Design the large gear of the last stage in a robot's wheel drive. It turns the axle and also keeps the axle's bearing at its distance.

Measured along the axle from the shoulder that the gear rests on:
- Axle 20 mm in diameter, with a 6 x 6 x 18 mm key from 2 to 20 mm.
- Inner ring of the bearing begins at 39 mm; its outside diameter is 28.6 mm.
- Pinion: 22 teeth, module 1.5, 20 degrees, from -1 to 19 mm, axis 49.5 mm away. It must turn twice for each turn of the axle.
- Peak torque at the axle 50 N m, both ways; 75 rpm; grease.
- The bearing's outer ring and the housing stand still and must not be touched.

Yearly need: 200.

Twice 22 teeth makes 44, and 1.5 x (22 + 44) / 2 gives the 49.5 mm between centres without any shift. The pitch radius is 33 mm, so 50 N m puts 1,515 N on a tooth. With a face 18 mm wide, bending comes to about 1,515 / (18 x 1.5 x 0.4) = 140 MPa, which suits 42CrMo4 with room for shocks. The pinion overlaps the face by 1 mm at each end, so a small axial error costs no contact. Each tooth is 0.1 mm thinner than half the pitch, for running play.

The blank is turned from bar in one piece with a 28 mm sleeve, 21 mm long, which reaches the inner ring and stays off the outer one. That saves a loose spacer. The bore is broached for the key, then the teeth are hobbed. The keyway leaves only about 0.9 mm of the sleeve's wall at its corners; the sleeve passes on end thrust, and nearly all of the key lies under the teeth.

The model, in build123d:

```python
"""Axle gear. z runs along the axle as in the brief, but the shoulder that the gear rests on is at z = -25."""

import math
from functools import cache
from build123d import *

def sin(a):
    return math.sin(math.radians(a))


def cos(a):
    return math.cos(math.radians(a))


def tan(a):
    return math.tan(math.radians(a))


MODULE = 1.5
GEAR_TEETH = 44
BACKLASH = 0.1
GEAR_Z = (-25, -7)
AXLE_D = 20
BEARING_Z = (14, 28)
AXLE_KEYWAY = (6, 12.8)
LEAD_IN = 0.5
UP = (0, 0, 1)
ON_BASE = (Align.CENTER, Align.CENTER, Align.MIN)


def turned(*profile, mode=Mode.ADD):
    """Revolves a profile of (diameter, z) about z."""
    with BuildSketch(Plane.XZ) as half:
        Polygon(*[(d / 2, z) for d, z in profile], align=None)
    revolve(half.sketch, Axis.Z, mode=mode)


def rod(d, z0, z1, at=(0, 0), mode=Mode.ADD):
    with Locations((*at, min(z0, z1))):
        Cylinder(d / 2, abs(z1 - z0), align=ON_BASE, mode=mode)


def slab(wide, long, z0, z1, corner=0, at=(0, 0), mode=Mode.ADD):
    with BuildSketch(Plane.XY.offset(z0)) as plan:
        with Locations(at):
            RectangleRounded(wide, long, corner) if corner else Rectangle(wide, long)
    extrude(plan.sketch, z1 - z0, mode=mode)


def keyway(wide, to, z0, z1):
    slab(to, wide, z0, z1, at=(to / 2, 0), mode=Mode.SUBTRACT)


def teeth_of(module, teeth, backlash, z=0, turn=0, shift=0, outside=1000):
    """The section of an involute gear of 20 degrees, with a tooth on +x; shift moves its cutter outward."""
    pitch_r = module * teeth / 2
    base, tip, root = pitch_r * cos(20), min(pitch_r + module + shift, outside / 2), pitch_r - 1.25 * module + shift

    def half(r):
        roll = math.acos(min(base / r, 1))
        return math.degrees((math.pi / 2 + (2 * shift * tan(20) - backlash) / module) / teeth + tan(20) - math.radians(20) - math.tan(roll) + roll)

    foot, *rest = [root + part * (tip - root) for part in (0.13, 0.4, 0.7, 1)]
    flank = [(root, half(foot) + math.degrees(0.2 * module / root)), *[(r, half(r)) for r in (foot, *rest)]]
    edges = []
    for k in range(teeth):
        middle = turn + 360 * k / teeth
        rise, fall, following = ([(r * cos(m + s * a), r * sin(m + s * a), z) for r, a in flank] for m,
                                 s in ((middle, -1), (middle, 1), (middle + 360 / teeth, -1)))
        edges += [Edge.make_spline(rise), Edge.make_line(rise[-1], fall[-1]), Edge.make_spline(fall[::-1]), Edge.make_line(fall[0], following[0])]
    return Face(Wire(edges))


def bore_profile(d, z0, z1, c=LEAD_IN):
    """A through bore with a lead-in at both ends."""
    return (0, z0), (d + 2 * c, z0), (d, z0 + c), (d, z1 - c), (d + 2 * c, z1), (0, z1)


@cache
def make_axle_gear():
    with BuildPart() as gear:
        extrude(teeth_of(MODULE, GEAR_TEETH, BACKLASH, GEAR_Z[0]), GEAR_Z[1] - GEAR_Z[0], dir=UP)
        rod(28, GEAR_Z[1], BEARING_Z[0])
        turned(*bore_profile(AXLE_D, GEAR_Z[0], BEARING_Z[0]), mode=Mode.SUBTRACT)
        keyway(*AXLE_KEYWAY, GEAR_Z[0], BEARING_Z[0])
    return gear.part


result = make_axle_gear()
```
